Please design the anchor point for a robot cell's floor frame. Each frame has four, which makes 600 a year.

The lug is welded to the upright outer face of a steel tube that lies on the floor and is 80 mm high. It must rest on the floor and stay below the tube's top. An M16 floor anchor passes through it, and its nut is tightened from above with a socket.

The anchor works when the arm makes an emergency stop. The frame then tries to tip with 2,850 N m, and the lug on the lifting side is 1.38 m from the opposite edge. Ignore the cell's own weight: that gives 2 kN of upward pull between tube and anchor. The hall floor may be wet at times.

The pull acts at the anchor, away from the weld, so the lug is a short cantilever. With the hole 34 mm from the tube, 2 kN gives 68 N m. A bare tab 78 mm wide and 5 mm thick would see about 210 MPa, close to the yield of S235.

So the lug is a folded channel: a floor plate with a cheek turned up along each side. At the tube the cheeks stand 50 mm high, and the stress there falls to about 11 MPa. They slope down toward the outer end, where the moment runs out. The socket has its room between them, as they stand 68 mm apart.

The highest stress is in the floor plate, which carries the pull across to the cheeks. Take it as a strip that merely rests on them, under a 30 mm washer. Then 1 kN goes each way over a lever of 29 mm, with 40 mm of plate left beside the hole, and that gives about 175 MPa. This is below the 235 MPa of S235, and the weld along the tube lowers it further.

The piece is laser-cut from 5 mm sheet and bent twice at 5 mm inside radius. It is 78 mm wide and reaches 58 mm out. The 18 mm hole gives an M16 anchor 2 mm of play for a hole drilled slightly off. Powder coating with the frame protects it from the wet floor.

The cheeks are still 25 mm high at the outer end, which the bending asks for and not the load. The 32 mm die that gives this radius needs about 22 mm. Cheeks that ran down to 13 mm would be 9 mm short of that, and the fold would slip and bulge near the outer end.

The part in CadQuery (millimetres):

```python
"""Foot lug."""

import cadquery as cq

LUG_WIDE = 78
LUG_OUT = 58
LUG_HIGH = 50
LUG_END = 25  # height of the cheeks' outer ends; the 32 mm die needs about 22
LUG_THICK = 5
LUG_HOLE = 18


def foot_lug():
    channel = (
        cq.Workplane("XY", origin=(0, 0, LUG_THICK))
        .box(LUG_WIDE - 2 * LUG_THICK, LUG_OUT, LUG_HIGH, centered=(True, False, False))
        .edges("|Y and <Z")
        .fillet(LUG_THICK)
    )
    return (
        cq.Workplane("YZ")
        .polyline([(0, 0), (LUG_OUT, 0), (LUG_OUT, LUG_END), (4, LUG_HIGH), (0, LUG_HIGH)])
        .close()
        .extrude(LUG_WIDE / 2, both=True)
        .edges("|Y and <Z")
        .fillet(2 * LUG_THICK)
        .cut(channel)
        .faces("<Z")
        .workplane(origin=(0, LUG_OUT - 24, 0))
        .hole(LUG_HOLE)
    )


result = foot_lug()
```
